Design the outer body of a fold-down incubator door, 1,200 a year; tooling money is short.

Datum: x from the middle, z up from the cabinet's underside, depth forward from the body's flat back.

- Cabinet front: 1,070 mm wide; the body may cover z 85 to 530.
- A steel panel screws to the back: M4 at x ±512, z 130, 310, 490.
- Double glazing, 760 × 298 × 39 mm, centred at z 309, goes in from behind; clear view 740 × 284 mm.
- Grip bar: 26 mm thick, 343 mm long, bowed to 2,680 mm radius, axis 124.5 mm forward at its middle, z 467. Screws from behind at x ±166, in steel sleeves 9 mm across that carry their pull through the body. Fingers pass behind it; 40 N pull.
- Control panel: 312 × 58 mm, tilted up for a standing user, behind the grip; circuit board 250 × 31 mm beneath, its middle at x 21.
- Hinge arms, 5 mm thick across x, stand 12 mm forward from the steel panel into the body at x ±472.5, up to z 200. They turn about an axis at z 85, 3.5 mm forward; the hinges need 9 mm clear round it.
- On the steel panel's front, M6 screw heads 3.3 mm high at x ±430, z 140, 300, 480. A 4 mm cable climbs at x 416 and crosses at z 500 to the circuit board.
- A door magnet, 10 mm across and 3 mm thick, lies flush in the back at x -485, z 470.
- Must insulate, weigh little and stand ethanol.

Rigid polyurethane foam with a coloured skin insulates, is light and forms at low pressure. A two-part mould for it costs far less than a steel injection tool of this width, which matters at 1,200 a year.

The front bows 55 mm over the width, following the grip. It leaves 19.5 mm of depth at the ends and 74.5 mm in the middle, enough to sink the 39 mm glazing from behind. The glass rests on a ledge round the 740 × 284 mm window. The pocket has 1° of draft and 2 mm of play all round.

Above the window a lip grows forward to meet the grip's ends. Between them it is cut away for fingers, and the cut's back leans 36° from upright for the control panel. Shallow pockets in the back take hinge arms, screw heads and cable. The circuit board goes in from the front with its control panel. If its opening, 256 × 32 mm, ran right through to the steel panel, only air would insulate there, so it stops 20 mm short of the back; only a 20 × 12 mm hole for the cable goes through. Foam can't hold threads, so six 7.2 mm holes take bonded inserts.

Horizontal ribs flank the window. Where their 3 mm grooves pass the glazing pocket the ledge thins to about 3 mm, a spot to watch in moulding.

A closed hole for each grip screw would leave only 1.7 mm of foam beside the glazing pocket, too thin to fill reliably. So the hole opens into the pocket over the pocket's 40.5 mm depth, as the steel sleeve needs no wall there. Toward the finger cut the hole keeps a wall of about 3 mm, a second spot to watch.

The outer edges, the window's edge, the circuit board's opening and the finger cut's ends have 1° of draft too, so that the body leaves the mould without dragging. So have the grooves' inner ends: square to the bow, they would undercut the draw by 0.4 mm.

The model, in CadQuery:

```python
"""Door moulding. x and z are the brief's; y runs rearward, and the flat back lies at y = -5.5."""

from math import asin, cos, degrees, radians, sin
import cadquery as cq

WIDTH = 1070
DECK_H = 530
SIDES = (-1, 1)
SHEET = 1.5
HALF = WIDTH / 2
HINGE_Y = -9
BLOCK_X = 476
BUSH_FLANGE = 1
PAN_Y = -4
PAN_Z = (94, 522)
DOOR_BACK, DOOR_EDGE_Y, DOOR_BOW, DOOR_Z = PAN_Y - SHEET, -25, 55, (88, 528)
BOW_R = (HALF**2 + DOOR_BOW**2) / (2 * DOOR_BOW)
BOW_Y = DOOR_EDGE_Y - DOOR_BOW + BOW_R
WINDOW_X, WINDOW_Z = 370, (168, 452)
PANE = (760, 298)
PANE_Y = -46
PANE_Z = 309
DOOR_SCREWS, DOOR_INSERT = [(s * 512, z) for s in SIDES for z in (130, 310, 490)], (7, 10)
RIB_PITCH, RIB_DEPTH, RIBS = 14, 3, 20
GRIP_D, GRIP_OUT, GRIP_Z, GRIP_X, GAP_X, GRIP_SCREW_X = 26, 50, 467, 172, 157, 166
SLEEVE_D = 9
HINGE_ARM_T, HINGE_ARM_TOP = 5, 200
HINGE_ARM_X = BLOCK_X - BUSH_FLANGE - HINGE_ARM_T / 2
RAIL_SCREW_X = 430
MAGNET_AT = (-485, 470)
PANEL = (312, 58)
PANEL_TILT = 36
PANEL_AT = (0, -68, 503)
PANEL_BOARD = (250, 31)
PANEL_BOARD_AT = (21, 2.5)
PANEL_PLANE = cq.Plane(PANEL_AT, (1, 0, 0), (0, -cos(radians(PANEL_TILT)), sin(radians(PANEL_TILT))))


def upright(y):
    """The plane of (x, z) at y."""
    return cq.Workplane("XZ", origin=(0, y, 0))


def holes(y, spots, d, depth=5):
    """Holes that reach depth to both sides of the upright plane at y."""
    return upright(y).pushPoints(spots).circle(d / 2).extrude(depth, both=True)


def bowed(section, x0, x1):
    """Sweeps a section in (out, z) along the door's bow from x0 to x1; out is measured from its face."""
    start, end = (asin(x / BOW_R) for x in (x0, x1))
    out = (sin(start), -cos(start), 0)
    plane = cq.Plane((BOW_R * out[0], BOW_Y + BOW_R * out[1], 0), out, (-cos(start), -sin(start), 0))
    wire = section.val().moved(plane.location)
    return (
        cq.Workplane(plane)
        .add(wire)
        .toPending()
        .revolve(degrees(end - start), (-BOW_R, 0), (-BOW_R, 1))
    )


def pocket(xs, zs, y):
    """A drafted hollow from the moulding's back, with the given sizes at its floor y."""
    floor = cq.Sketch().rect(zs[1] - zs[0], abs(xs[1] - xs[0])).vertices().fillet(3)
    return (
        cq.Workplane("ZX", origin=(sum(xs) / 2, y, sum(zs) / 2))
        .placeSketch(floor)
        .extrude(DOOR_BACK - y + 1, taper=-1)  # runs out past the back
    )


def opening(xs, zs, y):
    """A drafted hollow from the moulding's front, with the given sizes at its floor y."""
    floor = cq.Sketch().rect(abs(xs[1] - xs[0]), zs[1] - zs[0]).vertices().fillet(3)
    return (
        cq.Workplane("XZ", origin=(sum(xs) / 2, y, sum(zs) / 2))
        .placeSketch(floor)
        .extrude(200 + y, taper=-1)  # runs out past the front
    )


low, top = DOOR_Z
crest = (GRIP_OUT + GRIP_D / 2 * cos(radians(45)), GRIP_Z + GRIP_D / 2 * sin(radians(45)))
profile = (
    cq.Workplane()
    .polyline([
        crest, (crest[0] - (DECK_H - crest[1]), DECK_H), (-100, DECK_H), (-100, 0),
        (0, 0), (0, WINDOW_Z[1] + 1), (GRIP_OUT, GRIP_Z - GRIP_D / 2),
    ])
    .threePointArc((GRIP_OUT + GRIP_D / 2, GRIP_Z), crest)
    .close()
)

rib_points = [(-0.5, WINDOW_Z[0])]
for i in range(RIBS):
    z = WINDOW_Z[0] + i * RIB_PITCH
    rib_points += [(-RIB_DEPTH, z + RIB_PITCH - 4), (-0.5, z + RIB_PITCH - 2), (-0.5, z + RIB_PITCH)]
rib_points += [(1, WINDOW_Z[0] + RIBS * RIB_PITCH), (1, WINDOW_Z[0])]
ribs = cq.Workplane().polyline(rib_points).close()

seat = (
    cq.Workplane()
    .polyline([
        (GRIP_OUT - GRIP_D / 2, WINDOW_Z[1]), (GRIP_OUT + 1.5 * GRIP_D, WINDOW_Z[1]),
        (GRIP_OUT + 1.5 * GRIP_D, GRIP_Z + GRIP_D / 2 + 2), (GRIP_OUT - GRIP_D / 2, GRIP_Z + GRIP_D / 2 + 1),
    ])
    .close()
)

# the outer edges, drafted toward the front
outline = upright(DOOR_BACK).center(0, (low + top) / 2).rect(2 * HALF, top - low).extrude(200, taper=1)

door = bowed(profile, -HALF - 30, HALF + 30)
door = door.intersect(outline)
grooves = bowed(ribs, -HALF - 30, HALF + 30)
for x0, x1 in ((-HALF - 10, -WINDOW_X - 6), (WINDOW_X + 6, HALF + 10)):
    ends = opening((x0, x1), (WINDOW_Z[0] - 10, WINDOW_Z[1] + 10), -20)  # keeps the inner ends free of undercut
    door = door.cut(grooves.intersect(ends))
door = door.cut(bowed(seat, -GRIP_X, GRIP_X))

# room for fingers behind the grip, and the panel's slope
a, b = (PANEL_PLANE.toWorldCoords((0, v)) for v in (40, -PANEL[1] / 2 - 2))
gap = (
    cq.Workplane("YZ", origin=(-GRIP_X, 0, 0))
    .polyline([(a.y, a.z), (-200, a.z), (-200, WINDOW_Z[1]), (b.y, WINDOW_Z[1]), (b.y, b.z)])
    .close()
    .extrude(2 * GRIP_X)
    .intersect(opening((-GAP_X, GAP_X), (WINDOW_Z[1] - 10, DECK_H + 10), -45))  # drafts the ends
)
door = (
    door.cut(gap)
    .cut(opening((-WINDOW_X, WINDOW_X), WINDOW_Z, PANE_Y + 1))
    .cut(pocket((-PANE[0] / 2 - 2, PANE[0] / 2 + 2), (PANE_Z - PANE[1] / 2 - 2, PANE_Z + PANE[1] / 2 + 2), PANE_Y))
    .cut(opening((PANEL_BOARD_AT[0] - PANEL_BOARD[0] / 2 - 3, PANEL_BOARD_AT[0] + PANEL_BOARD[0] / 2 + 3), (487, 519), DOOR_BACK - 20))  # leaves foam behind the board
    .cut(pocket((128, 148), (494, 506), DOOR_BACK - 21))  # lets the cable through to the board
    .cut(pocket((-HALF - 10, HALF + 10), (low - 10, PAN_Z[0]), 2 * HINGE_Y))  # clears the hinges
    .cut(pocket((140, RAIL_SCREW_X), (494, 506), DOOR_BACK - 8))  # cable way
)
for s in SIDES:
    door = door.cut(pocket((s * 410, s * 442), (low + 3, 510), DOOR_BACK - 8))  # screw heads and cable
    door = door.cut(pocket((s * GRIP_SCREW_X - 5, s * GRIP_SCREW_X + 5), (GRIP_Z - 12, GRIP_Z), PANE_Y))  # opens the grip screw's hole into the glazing pocket
    door = door.cut(pocket((s * (HINGE_ARM_X - 6), s * (HINGE_ARM_X + 6)), (low + 3, HINGE_ARM_TOP + 4), 2 * HINGE_Y))
door = (
    door.cut(holes(0, [(s * GRIP_SCREW_X, GRIP_Z) for s in SIDES], SLEEVE_D + 0.2, 150))
    .cut(holes(DOOR_BACK, [MAGNET_AT], 10.2, 3))
    .cut(holes(DOOR_BACK, DOOR_SCREWS, DOOR_INSERT[0] + 0.2, DOOR_INSERT[1]))
)

result = door
```
